Three spokes with balls turn the screw that closes a glovebox's airlock door, and this part carries them on the screw's end, a journal 12 mm across and 26 mm long above a shoulder, with a cross hole for a pin of 4 x 40 mm, 5 mm above that shoulder. The spokes are stainless rods of 10 mm, evenly spaced, with 25 mm balls centred 97 mm along each spoke from the screw's axis; the crossbar beneath lies 6 mm below the shoulder when the door is tight, and fingers need 25 mm between it and the balls. One hand may pull 250 N on a ball, about 24 N m, and 120 hubs are needed a year.

Finger room decides the spokes' angle. Their axes meet 14 mm above the hub's foot, so level spokes would leave 14 - 12.5 + 6 = 7.5 mm under the balls. Sockets that rise by 12° add 97 x sin 12° = 20 mm and leave about 28.

The hub is 44 mm across and 26 high, turned from 304 so that the stainless spokes can be welded in. Each socket is 10.1 mm wide and holds its spoke over some 11 mm; the drill's point stops 1.8 mm short of the 12 mm bore, so the journal's seat stays whole.

The 4 mm pin hole crosses the hub 5 mm above its foot, below the sockets. The 40 mm pin ends 2 mm under the surface on both sides, where it can't catch a hand, and the rims are chamfered by 1 mm. The sockets are drilled in a jig, which keeps their spacing and slope.

CAD program (build123d, mm):

```python
"""Handle hub."""

import math
from build123d import *

UP = (0, 0, 1)
RIGHT = (1, 0, 0)
BACK = (0, 1, 0)
CUT = Mode.SUBTRACT
HUB_D = 44
HUB_H = 26
HUB_PIN_Z = 5
SPOKE_Z = 14
SPOKE_D = 10
SPOKE_RISE = 12
SPOKE_ROOT = 11


def at(point, way=UP, across=None):
    """A place whose z axis points along way, and whose x axis along across."""
    if across is None:
        across = BACK if abs(Vector(way).normalized().X) > 0.9 else RIGHT
    way = Vector(way).normalized()
    return Location(Plane(point, Vector(across) - way * way.dot(Vector(across)), way))


def rod(d, length, start=(0, 0, 0), way=UP, mode=Mode.ADD):
    with Locations(at(start, way)):
        Cylinder(d / 2, length, align=(Align.CENTER, Align.CENTER, Align.MIN), mode=mode)


def turned(profile, place=Location(), mode=Mode.ADD):
    """Revolves (radius, z) points about the z axis of place."""
    frame = Plane(place)
    with BuildSketch(Plane(frame.origin, frame.x_dir, -frame.y_dir)) as section:
        Polygon(*profile, align=None)
    revolve(section.sketch, Axis(frame.origin, frame.z_dir), mode=mode)


def drilling(d, depth, start, way, point=140):
    """A blind hole with the drill's point."""
    turned([(0, 0), (d / 2, 0), (d / 2, depth), (0, depth + d / 2 / math.tan(math.radians(point / 2)))], at(start, way), CUT)


def ring(outside, bore, height):
    with BuildPart() as piece:
        rod(outside, height)
        if bore:
            rod(bore, height, mode=CUT)
    return piece.part


SPOKES = [Rot(0, 0, a) * Pos(0, 0, SPOKE_Z) * Rot(0, 90 - SPOKE_RISE, 0) * Pos(0, 0, SPOKE_ROOT) for a in (0, 120, 240)]
SPOKE_SOCKET = HUB_D / 2 + 2 - SPOKE_ROOT

with BuildPart() as hub:
    add(ring(HUB_D, 12, HUB_H))
    chamfer(hub.edges().filter_by(GeomType.CIRCLE).group_by(SortBy.RADIUS)[-1], 1)
    chamfer(hub.edges().filter_by(GeomType.CIRCLE).group_by(SortBy.RADIUS)[0], 0.5)
    rod(4, HUB_D, (0, -HUB_D / 2, HUB_PIN_Z), BACK, CUT)
    for spoke in SPOKES:
        drilling(SPOKE_D + 0.1, SPOKE_SOCKET, (spoke * Pos(0, 0, SPOKE_SOCKET)).position, -Plane(spoke).z_dir, 118)

result = hub.part
```
